The turning flange of a small joint sits in a crossed roller bearing, and something must hold the bearing's inner ring against the flange's shoulder.
- Datum: the inner ring's rear face. The ring is 20 mm inside and 24.6 mm outside; the fixed outer ring starts at 26.4 mm.
- Behind the ring the flange goes on as a 20 mm steel stub, 1.5 mm long, whose surface may be shaped to suit.
- A gear cup is bolted to the stub's end face. Its flexing diaphragm starts 0.5 mm behind that face and must stay untouched.
- The ring's width varies by up to 0.075 mm, and it must be clamped at any width.
- The payload tilts the flange with 3.5 N m, and the ring must not lift on either side.
- It has to come off for a bearing change. 3,000 a year.

A ring nut, M20 × 0.35 on the stub, clamps the bearing at any width and bears on nothing else. A plate screwed to the stub's end would depend on the width tolerance and take the cup's seat.

To keep the joint closed under 3.5 N m at a mean radius of 11 mm, the preload must exceed 2 × 3.5 / 0.011 = 640 N. The nut is 1.5 mm thick, level with the stub's end, and has about four turns of thread. With 1 kN on it, the thread shears at only some 20 MPa.

The outside is 24.4 mm, which covers all but the outer 0.1 mm of the inner ring and stays 1 mm clear of the fixed one. Four notches, 2.4 mm wide and 1 mm deep, take a pin socket and leave 1.2 mm of wall over the thread. It is turned from C45, with clamping face and thread cut in one chucking so that they are square, then notched, parted off and blackened.

The part in CadQuery (millimetres):

```python
"""Bearing retainer. A ring nut: it clamps the bearing's inner ring, whatever its width, and bears on nothing else.

z = 0 is the nut's rear face, level with the stub's end; the face at z = 1.5 clamps the ring.
"""

import cadquery as cq

CROSS_BORE = 20
RETAINER_D = 24.4
RETAINER_T = 1.5
NOTCHES, NOTCH_W, NOTCH_DEPTH = 4, 2.4, 1  # for a pin socket

notches = (
    cq.Workplane("XY")
    .polarArray(RETAINER_D / 2 - NOTCH_DEPTH + NOTCH_W, 0, 360, NOTCHES)
    .slot2D(2 * NOTCH_W, NOTCH_W)
    .extrude(RETAINER_T)
)

retainer = (
    cq.Workplane("XY")
    .circle(RETAINER_D / 2)
    .circle(CROSS_BORE / 2)
    .extrude(RETAINER_T)
    .cut(notches)
)

result = retainer
```
